A 05B roller chain, 146 pitches of 8 mm long and about 7 mm wide over its plates, links two lift shafts 512 mm apart, and something must take up its slack from below. The chain moves at under 30 mm/s, for seconds at a time, and its lower run is always the slack one. The piece sits 54 mm behind the front shaft, against an upright bracket whose face is 5 mm from the chain's centreline. The bracket has two vertical slots for M4 screws, 24 mm apart, with 25 mm of travel. At the lowest setting the screws lie 22 mm below the chain and 12 mm above the chassis floor. Nobody will oil it. One per robot makes 150 a year.

At this speed and with a slack run, a fixed shoe is enough; a sprocket with a bearing would only add parts. Acetal slides on dry steel, and a block 10 mm thick is wider than the chain and fills the space between bracket and centreline. It is laser cut from plate, and two 4.5 mm holes are drilled through it.

The block is 50 mm long and 29 mm high. The top stands 22 mm above the holes, so it just touches the chain at the lowest setting, and the bottom stays 5 mm off the chassis. Its upper corners have 18 mm radii, which lead the links on and off and leave 14 mm flat.

Raised by 25 mm so near the sprocket, the skid bends the run sharply and takes up about 8 mm. That is 0.7 % of the chain's 1,168 mm. Two screws keep the skid from tilting.

CAD program (OpenSCAD, mm):

```openscad
// Chain skid, drawn where it sits in the robot at its lowest setting.
//
// x = 0 is the chain's centreline, and the bracket stands on the +x side. The front shaft is at y = 64,
// with +y to the rear, and the chassis floor is at z = 18.

$fn = 96;

CLEAR_4 = 4.5;  // ISO 273
CHAIN_PITCH = 8;
TEETH = 18;
SHAFT_Z = 78.5;
SKID_Y = 118;
SKID = [10, 50, 29];
SKID_Z = 30;
SKID_PITCH = 24;

PITCH_R = CHAIN_PITCH / 2 / sin(180 / TEETH);
SKID_TOP = SHAFT_Z - PITCH_R - 3.5;

TOP_R = 18;
BOTTOM_R = 2;
eps = 0.01;

// Upper half of a disc
module half_disc(r) {
    intersection() {
        circle(r);
        translate([-r - 1, 0]) square([2 * r + 2, r + 1]);
    }
}

// Rounded outline, with the top edge on y = 0
module outline(length, height) {
    hull()
        for (side = [-1, 1]) {
            translate([side * (length / 2 - BOTTOM_R), BOTTOM_R - height]) circle(BOTTOM_R);
            translate([side * (length / 2 - TOP_R), -TOP_R]) half_disc(TOP_R);
        }
}

module skid() {  // is set up against the lower run, which the load always leaves slack
    difference() {
        translate([0, SKID_Y, SKID_TOP])
            rotate([90, 0, 90])
                linear_extrude(SKID[0], center = true)
                    outline(SKID[1], SKID[2]);

        // Screw holes
        for (k = [-1, 1])
            translate([0, SKID_Y + k * SKID_PITCH / 2, SKID_Z])
                rotate([0, 90, 0])
                    cylinder(d = CLEAR_4, h = SKID[0] + 2 * eps, center = true);
    }
}

skid();
```
